Rain and spray mist must be kept from a drone's frame and electronics from below. Positions are from the aircraft's centre, x to the tail, and depths from the arm plane. There the shell meets an upper shell 352 mm across, over a 2 mm gap that a sponge seal fills. Arms leave on the diagonals through rubber boots 52 mm across. M3 nuts sit in a plate 24 mm down, 116 mm out on both axes. Leg barrels, 26 mm across with 28 mm ribs and 50 mm long, start at that plate at (±67, ±107.5) and splay sideways by 23°; the shell goes on over them from below. Their flanges end 30 mm down and need a gasket seat. Openings: 30 mm at (36, 0), 22 mm at (82, 22), 6.5 mm at (-100, ±40), and a 12 mm vent at (-60, 0). A strapped battery reaches up to 76 mm down. 1,000 a year.

I mould it in PA6-GF30, a stiff and tough cover with a 2.2 mm wall. The belly is flat at 46 mm down, which leaves 30 mm above the battery for leads.

Four wells rise from the belly to just under the leg flanges, where a gasket closes them. Each is a slot 46 mm long and 30 mm wide. Below the gasket a splayed barrel covers 97 to 139 mm sideways, so a slot under 42 mm wouldn't pass it on a straight push from below.

Four screw wells reach up to the frame plate, so short M3 screws hold the shell without bending the belly. Wells and bosses have 1.5° of draft and 1 mm fillets at the screw wells. The arm openings are 51 mm, which squeezes each boot by 0.5 mm all round. Two 5 mm holes take a cable tie for the battery lead and drain the belly.

The model, in CadQuery:

```python
"""Lower shell. z counts up from the ground; the arm plane is at z = 434."""

import math
import cadquery as cq


def sin(degrees):
    return math.sin(math.radians(degrees))


def cos(degrees):
    return math.cos(math.radians(degrees))


def tan(degrees):
    return math.tan(math.radians(degrees))


CLEAR = {3: 3.4, 4: 4.5, 5: 5.5}
DRAFT, BLEND = 1.5, 1
ARM_Z = 434
ARM_ANGLES = (225, 315, 45, 135)  # front left, rear left, rear right, front right
WALL = 2.2
BODY_R = 176
BELLY_Z, BELLY_R, BILGE = 388, 128, (161, 401)
BOOT_D = 52
BOOT_FROM = 162
BOOT_TO = 181.5
BOOT_SQUEEZE = 0.5
WINDOW_W = 30
WINDOW_L = 46
WINDOW_Y = 9.5
BODY_VENT = (-60, 0)
BODY_VENT_HOLE = 12
AERIALS = [(-100, -40), (-100, 40)]
AERIAL_HOLE = 6.5
GASKET_T = 3
LEG_GASKET_SQUEEZE = 0.8
WELL_R, WELL_D = 124, 9  # the upper shell's screw wells; this shell's stand 8 mm further in
PLATE_T, CLAMP_H = 2, 22
LOWER_Z = ARM_Z - CLAMP_H - PLATE_T
MAIN_WAY, MAIN_GROMMET = (36, 0), (30, 14)  # the battery plug passes this hole
LOOM_WAY, LOOM_GROMMET = (82, 22), (22, 5.5)
LEAD_TIE, LEAD_TIE_SPAN = (98, -16), 18
LEG_X = 67
LEG_SPLAY = 23
SKID_Y = 275
SLEEVE_D = 31
SKID_Z = SLEEVE_D / 2
LEG_SPAN = (LOWER_Z - SKID_Z) / cos(LEG_SPLAY)
LEG_TOP_Y = SKID_Y - LEG_SPAN * sin(LEG_SPLAY)
LEG_SOCKET_T = 6
LEG_GASKET_Z = LOWER_Z - LEG_SOCKET_T - GASKET_T + LEG_GASKET_SQUEEZE
TAB_Y = 146


def circle_of(radius, count=4, start=0):
    return [(radius * cos(start + 360 * k / count), radius * sin(start + 360 * k / count)) for k in range(count)]


def posts(places, d, top, bottom, draft=0):
    """Upright bosses, d across at the top, that widen toward the bottom by the draft."""
    height = top - bottom
    plane = cq.Workplane("XY", origin=(0, 0, bottom)).pushPoints(places)
    if draft:
        return plane.circle(d / 2 + height * tan(draft)).extrude(height, taper=draft)
    return plane.circle(d / 2).extrude(height)


def floor_holes(places, d):
    return posts(places, d, BELLY_Z + WALL, BELLY_Z)


BELLY_WELLS = circle_of(WELL_R - 8)
TANK_BOLTS = [(-LEG_X, -TAB_Y), (LEG_X, -TAB_Y), (LEG_X, TAB_Y), (-LEG_X, TAB_Y)]
WINDOWS = [(x, math.copysign(LEG_TOP_Y + WINDOW_Y, y)) for x, y in TANK_BOLTS]


def shell_form(rim, bulge, edge, inset, face_z):
    """A shell's solid form from the arm plane to its flat face, drawn in by the inset."""
    arc = cq.Edge.makeThreePointArc(cq.Vector(*rim, 0), cq.Vector(*bulge, 0), cq.Vector(*edge, 0))
    centre, radius = arc.arcCenter(), arc.radius() - inset
    on_arc = [(centre.x + math.sqrt(radius**2 - (z - centre.y) ** 2), z) for z in (rim[1], bulge[1], face_z)]
    return (
        cq.Workplane("XZ")
        .moveTo(*on_arc[0])
        .threePointArc(on_arc[1], on_arc[2])
        .lineTo(0, face_z)
        .lineTo(0, rim[1])
        .close()
        .revolve(360, (0, 0, 0), (0, 1, 0))
    )


def belly_form(inset):
    return shell_form((BODY_R, ARM_Z), BILGE, (BELLY_R, BELLY_Z), inset, BELLY_Z + inset)


def leg_wells(grow, top):
    """The room in the belly's four wells, through which the leg sockets pass, grown all round."""
    bottom = BELLY_Z - 1
    low, high = [2 * (grow + (LEG_GASKET_Z - z) * tan(DRAFT)) for z in (bottom, top)]
    well = (
        cq.Workplane("XY", origin=(0, 0, bottom))
        .slot2D(WINDOW_L + low, WINDOW_W + low, 90)
        .workplane(offset=top - bottom)
        .slot2D(WINDOW_L + high, WINDOW_W + high, 90)
        .loft()
        .val()
    )
    return cq.Workplane("XY").pushPoints(WINDOWS).eachpoint(lambda place: well.moved(place))


part = belly_form(0).cut(belly_form(WALL).cut(leg_wells(WALL, LEG_GASKET_Z)))

arm_notch = (
    cq.Workplane("YZ", origin=(BOOT_FROM, 0, ARM_Z))
    .circle(BOOT_D / 2 - BOOT_SQUEEZE)
    .extrude(BOOT_TO - BOOT_FROM)
)
for angle in ARM_ANGLES:
    part = part.cut(arm_notch.rotate((0, 0, 0), (0, 0, 1), angle))

part = (
    part.union(posts(BELLY_WELLS, WELL_D + 4, LOWER_Z, BELLY_Z + 1, DRAFT))
    .cut(posts(BELLY_WELLS, WELL_D, LOWER_Z - WALL, BELLY_Z - 1, DRAFT))
    .cut(posts(BELLY_WELLS, CLEAR[3] + 0.6, LOWER_Z, LOWER_Z - WALL))
    .cut(floor_holes([MAIN_WAY], MAIN_GROMMET[0]))
    .cut(floor_holes([LOOM_WAY], LOOM_GROMMET[0]))
    .cut(floor_holes([BODY_VENT], BODY_VENT_HOLE))
    .cut(floor_holes(AERIALS, AERIAL_HOLE))
    .cut(floor_holes([(LEAD_TIE[0], LEAD_TIE[1] + side * LEAD_TIE_SPAN / 2) for side in (-1, 1)], 5))  # these also drain the belly
    .cut(leg_wells(0, LOWER_Z))
)


def is_well_corner(edge):
    """The foot of a screw well on the belly's floor, or the corner under the well's roof."""
    x, y, z = edge.Center().toTuple()
    return (
        min(math.dist((x, y), well) for well in BELLY_WELLS) < 1
        and min(abs(z - BELLY_Z - WALL), abs(z - LOWER_Z + WALL)) < 0.01
        and edge.radius() > WELL_D / 2 - 0.1
    )


result = part.edges("%CIRCLE").filter(is_well_corner).fillet(BLEND)
```
